Body of a disposable connector, which a lift pushes over a tube's cap. It holds a hot needle in a soft sheath. Heights are from its open lower end.
- Cap, when fully on: 21 mm across, but only 19.8 mm above 36.5; rim 22.4 mm. The rim's underside is at 6.5, the cap's top at 43, both ±1 mm. It must lock there against a 50 N pull.
- Needle hub: 8 mm across, from 71 to 88, bonded in. The sheath below it is 10.5 mm across. A 4.1 mm hose leaves at the top.
- Jaws with a 19.6 mm bore grip it from 79.2 to 90.8, and push down with up to 105 N. At the front their tips stand 4 mm apart, with room for a 3 mm key.
- It is lowered through a cradle of 28.6 mm bore, which ends at 75.5 and must stop it there, and through a coil of 32 mm bore with 2 mm clearance.
- Two magnets a side, 5 × 1 mm, at 54.5 and 72, 101° from the rear.
- Two a year.

Locking under the rim calls for springy fingers, and filament layers would part at their roots. Sintered PA12 bends there safely and needs no mould. The powder leaves by the mouth and the hose's hole.

Six slits, 30 mm long, divide the 1.5 mm barrel wall. Each finger's barb stands 1.0 mm under the rim. Snapping over it strains the curved finger by about 3 × 1.55 × 1.0/26² = 0.7%. The barb leads in at 25° and is undercut by 5°, so its edge bears on the rim's flat underside. That is 1.7 mm inside the finger's centroid, so a pull tends to swing the finger outward, like a side force of 1.5 × 1.7/26 = 10% of the pull. Friction at the rim must hold that, with a coefficient over 0.1. The 50 N is still to be tested.

The barbs sit at 3.9 and the seat at 44, so caps 1 mm high or low still latch. Pads on the fingers centre the cap.

The back and the mouth's bead are 28 mm across, which gives 0.3 mm a side in the cradle and 2 mm in the coil. A ledge on one side lands on the cradle. The neck from 79 to 91 has a shoulder below it that takes the jaws' push.

CAD program (build123d, mm):

```python
"""Shroud. z = 0 is its mouth."""

import math
from build123d import *

STROKE = 39
CARRIAGE_Z = 216
ARM_SLOT = (31, 43)
BACK_R = 14
CRADLE_H = 27.5
MAGNET_D, MAGNET_T, MAGNET_Z = 5, 1, (222.5, 240)
SHROUD_MAGNET_AT = 101
SHROUD_MAGNET_R = BACK_R - 0.45
SHROUD_Z, SHROUD_L = 168, 93.5
BARREL_R, BARREL_L, BEAD_R = 13, 41, BACK_R
BARREL_BORE, GUIDE_R, GUIDE_Z = 11.5, 10.9, (10, 18)
BARB_R, BARB_Z, BARB_UNDERCUT = 10.2, 3.9, 5  # at the stop the barbs are 2.6 past the cap's rim, so that a short tube latches too once the jaws' play is taken up
SEAT_ROOM, SHEATH_ROOM = 1, 7  # over the cap at the stop, so that with the jaws' play a long tube takes no thrust; radius round the sheath
LEDGE_R, LEDGE_W = 15.6, 3
FLANGE_R, CORE_R, NECK_R, CONE_TOP = 12.3, 9.7, 9.8, 47
BACK_ARC, CHEEK_ARC = 116, 150  # degrees from the rear, at which the back ends and its flat cheeks run into the core
NECK = tuple(CARRIAGE_Z + z - SHROUD_Z for z in ARM_SLOT)
SLIT_W, SLIT_L, FINGERS = 1.4, 30, 6
FINGER_ANGLES = range(0, 360, 360 // FINGERS)
FINGER_PANEL, FINGER_PANEL_ARC = 0.3, 32  # a low panel on each finger
HUB_D = 8
HUB_L = 22
HUB_Z = 234
NIPPLE_L = 5
HOSE_D = 4.1
TUBE_Z = 31.5
TUBE_L = 136
SEPTUM_T = 3
CAP_ROOF = 1.5
CAP_TOP = TUBE_Z + TUBE_L + SEPTUM_T + CAP_ROOF
CUT = Mode.SUBTRACT
STANDING = (Align.CENTER, Align.CENTER, Align.MIN)
FAR = (0, 1, 0)


def both(size):
    return -size / 2, size / 2


def polar(radius, degrees, z=0):
    return Vector(radius * math.cos(math.radians(degrees)), radius * math.sin(math.radians(degrees)), z)


def boss(at, way, d, length, mode=Mode.ADD):
    with Locations(Plane(at, z_dir=way)):
        Cylinder(d / 2, length, align=STANDING, mode=mode)


def bore(at, way, d, depth, lead_in=0):
    """A flat-bottomed hole from a face, with a chamfer or countersink at its mouth."""
    boss(at, way, d, depth, CUT)
    if lead_in:
        with Locations(Plane(at, z_dir=way)):
            Cone(d / 2 + lead_in, d / 2, lead_in, align=STANDING, mode=CUT)


def outline(points, plane=Plane.XY):
    with BuildSketch(plane) as sketch:
        Polygon(*(points if signed_area(points) > 0 else points[::-1]), align=None)
    return sketch.sketch


def signed_area(points):
    return sum(a[0] * b[1] - b[0] * a[1] for a, b in zip(points, points[1:] + points[:1])) / 2


def turned(points, mode=Mode.ADD):
    """Revolves (radius, z) points about z."""
    revolve(outline(points, Plane.XZ), Axis.Z, mode=mode)


def web(points, y, mode=Mode.ADD):
    """Extrudes (x, z) points between two y."""
    extrude(outline(points, Plane.XZ.offset(-min(y))), abs(y[1] - y[0]), dir=FAR, mode=mode)


SEAT = CAP_TOP + STROKE + SEAT_ROOM - SHROUD_Z  # the shoulder over the cap

hub_top, collar, rib_at = HUB_Z + HUB_L - SHROUD_Z, HUB_Z + NIPPLE_L + 0.5 - SHROUD_Z, 130
cheek = [(p.X, p.Y) for p in (polar(CORE_R - 0.2, CHEEK_ARC), polar(BACK_R, BACK_ARC), polar(2 * BACK_R, CHEEK_ARC))]
with BuildPart() as part:
    turned([(0, BARREL_L), (BARREL_R, BARREL_L), (BACK_R, CONE_TOP - 1.5), (BACK_R, NECK[0] - 2), (BACK_R - 1.2, NECK[0]), (0, NECK[0])])
    extrude(outline(cheek + [(x, -y) for x, y in reversed(cheek)]), SHROUD_L, mode=CUT)
    turned([(0, 0), (BEAD_R - 0.4, 0), (BEAD_R, 0.5), (BEAD_R, 2.2), (BEAD_R - 0.5, 3), (BEAD_R, 3.8), (BEAD_R, 5.2), (BARREL_R, 7), (BARREL_R, BARREL_L),
            (CORE_R, CONE_TOP), (CORE_R, NECK[0]), (NECK_R, NECK[0]), (NECK_R, NECK[1]), (FLANGE_R, NECK[1]), (FLANGE_R, SHROUD_L - 0.4), (FLANGE_R - 0.4, SHROUD_L), (0, SHROUD_L)])
    web([(-FLANGE_R - 0.4, 58), (0, 58), (0, NECK[1]), (0.4 - FLANGE_R, NECK[1]), (0.4 - FLANGE_R, NECK[0]), (-FLANGE_R - 0.4, NECK[0] - 1)], both(3))
    rib = [(0, SLIT_L + 1), (BARREL_R - 0.1, SLIT_L + 1), (BARREL_R + 0.5, SLIT_L + 2), (BARREL_R + 0.5, BARREL_L), (CORE_R + 0.5, CONE_TOP), (CORE_R + 0.5, NECK[0] - 1), (0, NECK[0] - 1)]
    for a in (rib_at, 180, -rib_at):
        extrude(outline(rib, Plane.XZ.rotated((0, 0, a))), 0.8, both=True)
    for a in (rib_at, -rib_at):
        extrude(outline([(0, 51.5), (FLANGE_R + 0.3, 51.5), (FLANGE_R + 0.3, 73), (0, 74)], Plane.XZ.rotated((0, 0, a))), 1, both=True)
    # on the way in, a ledge on the far side lands on the cradle when the neck stands between the jaws
    ledge = CARRIAGE_Z + CRADLE_H - SHROUD_Z
    extrude(outline([(0, ledge), (LEDGE_R, ledge), (LEDGE_R, ledge + 2), (FLANGE_R, NECK[0] - 0.5), (0, NECK[0] - 0.5)], Plane.YZ), LEDGE_W / 2, both=True)
    # the cap's seat, the room for the sheath, the hub's bore, and on each finger a barb and a pad that centres the cap
    turned([(0, 0), (BARREL_BORE + 0.4, 0), (BARREL_BORE, 0.4), (BARREL_BORE, SLIT_L + 1), (GUIDE_R, SLIT_L + 3), (GUIDE_R, SEAT - 5.5), (BARB_R, SEAT - 4), (BARB_R, SEAT - 0.7),
            (BARB_R - 0.7, SEAT), (SHEATH_ROOM, SEAT), (SHEATH_ROOM, collar), (HUB_D / 2 + 0.1, collar + 3), (HUB_D / 2 + 0.1, hub_top), (HOSE_D / 2 + 0.25, hub_top),
            (HOSE_D / 2 + 0.25, SHROUD_L), (0, SHROUD_L)], CUT)
    root = BARREL_BORE + 0.5
    barb = [(BARREL_BORE, 0.6), (root, 0.8), (root, BARB_Z - (root - BARB_R) * math.tan(math.radians(BARB_UNDERCUT))), (BARB_R, BARB_Z), (BARB_R, BARB_Z - 0.5)]
    pad = [(BARREL_BORE, GUIDE_Z[0]), (root, sum(GUIDE_Z) / 2), (BARREL_BORE, GUIDE_Z[1]), (GUIDE_R, GUIDE_Z[1] - 2), (GUIDE_R, GUIDE_Z[0] + 2)]
    panel = [(BARREL_R - 0.3, GUIDE_Z[0]), (BARREL_R + FINGER_PANEL, GUIDE_Z[0]), (BARREL_R + FINGER_PANEL, sum(GUIDE_Z) / 2), (BARREL_R - 0.3, GUIDE_Z[1] + 2)]
    for a in FINGER_ANGLES:
        for section, arc in ((barb, 20), (pad, 20), (panel, FINGER_PANEL_ARC)):
            revolve(outline(section, Plane.XZ.rotated((0, 0, a - arc / 2))), Axis.Z, arc)
    with PolarLocations(BARREL_R, FINGERS, 180 / FINGERS):
        Box(6, SLIT_W, SLIT_L, align=STANDING, mode=CUT)
    for a in (-SHROUD_MAGNET_AT, SHROUD_MAGNET_AT):
        for z in MAGNET_Z:
            bore(polar(SHROUD_MAGNET_R - MAGNET_T, a, z - SHROUD_Z), polar(1, a), MAGNET_D + 0.2, 2)

result = part.part
```
